The lid shuts a robot's radio box and also carries a camera mast and two antennas. Datum: centre of the box's rim, x to the right, y forward.
- Box 136 × 80 mm; M4 threads at (−62, ±35) and (62, ±27). A foam seal lies in the rim.
- Mast foot 25 mm across, held by an M8 screw from below, at (−103, 25). Mast and camera weigh 0.7 kg, centred 150 mm up.
- Antenna bases 20 mm across at (−34, 23) and 27 mm across at (60, −85). Each has an M12 × 1.5 stud 8 mm long and a lock nut 3 mm thick.
- The arm's foot stands against the box at x = 68 and, from y = 1 forward, rises past the lid.
- The robot may end up on its side.
- Outdoors, IP65. Forty a year.

One plate can be lid and bracket at once, which saves joints under the mast. I laser-cut it from 6061-T6 and tap it in a jig.

The studs set the thickness: 8 mm less the 3 mm nut leaves 5 mm. A tongue 44 mm wide runs out to the mast. With the robot on its side, the mast makes 0.7 × 9.81 × 0.15 = 1.0 N·m, or 7 MPa across the tongue at the mast's 9 mm screw hole. There is plenty left for knocks.

A second arm, 28 mm wide, reaches back to the rear antenna and just covers its 27 mm base.

The main part is 135 mm wide, so it stays 0.5 mm clear of the arm's foot. Four 4.5 mm holes take the lid screws. The top stays plain, so that the antenna base at (−34, 23) lies on flat metal all round. A decorative groove 3.2 mm wide along x = −26 would run under that base and leave 0.4 mm of flat beside the stud's hole, so it would lead rain to a thread that opens into the box. It would need milling besides.

The part in build123d (millimetres):

```python
"""Radio lid. It runs out to the left as the bracket of the camera mast, and to the rear as that of the second whip."""

from build123d import *

RADIO, RADIO_AT, RADIO_LID_T = (136, 80, 43), (-28, 55, 227), 5
RADIO_LID_SCREWS = [(x, s * y) for x, y in ((-62, 35), (62, 27)) for s in (-1, 1)]
WHIP_AT = (-62, 78)
REAR_WHIP_AT = (32, -30)
MAST_AT = (-131, 80)
CLEAR = {2: 2.4, 2.5: 2.9, 3: 3.4, 4: 4.5, 5: 5.5, 6: 6.6, 8: 9}
UP = (Align.CENTER, Align.CENTER, Align.MIN)
DOWN = (Align.CENTER, Align.CENTER, Align.MAX)


def shifted(spots, by):
    return [(x + by[0], y + by[1]) for x, y in spots]


def at_z(z):
    return Plane.XY.offset(z)


def holes(plane, spots, d, depth):
    """Holes that sink behind the plane; a negative depth runs in front of it."""
    with Locations(*[plane.location * Pos(*spot) for spot in spots]):
        Cylinder(d / 2, abs(depth), align=DOWN if depth > 0 else UP, mode=Mode.SUBTRACT)


mast, whip, rear = shifted((MAST_AT, WHIP_AT, REAR_WHIP_AT), (-RADIO_AT[0], -RADIO_AT[1]))
with BuildPart() as lid:
    with BuildSketch():
        RectangleRounded(RADIO[0] - 1, RADIO[1] + 4, 5)
        with Locations((mast[0] - 18, RADIO[1] / 2 + 2)):
            RectangleRounded(80, 44, 10, align=(Align.MIN, Align.MAX))
        SlotCenterPoint((rear[0] - 12, rear[1] + 30), rear, 28)
    extrude(amount=RADIO_LID_T)
    holes(at_z(RADIO_LID_T), RADIO_LID_SCREWS, CLEAR[4], RADIO_LID_T)
    holes(at_z(RADIO_LID_T), [mast], CLEAR[8], RADIO_LID_T)
    holes(at_z(RADIO_LID_T), [whip, rear], 12, RADIO_LID_T)  # M12 x 1.5 antenna bases

result = lid.part
```
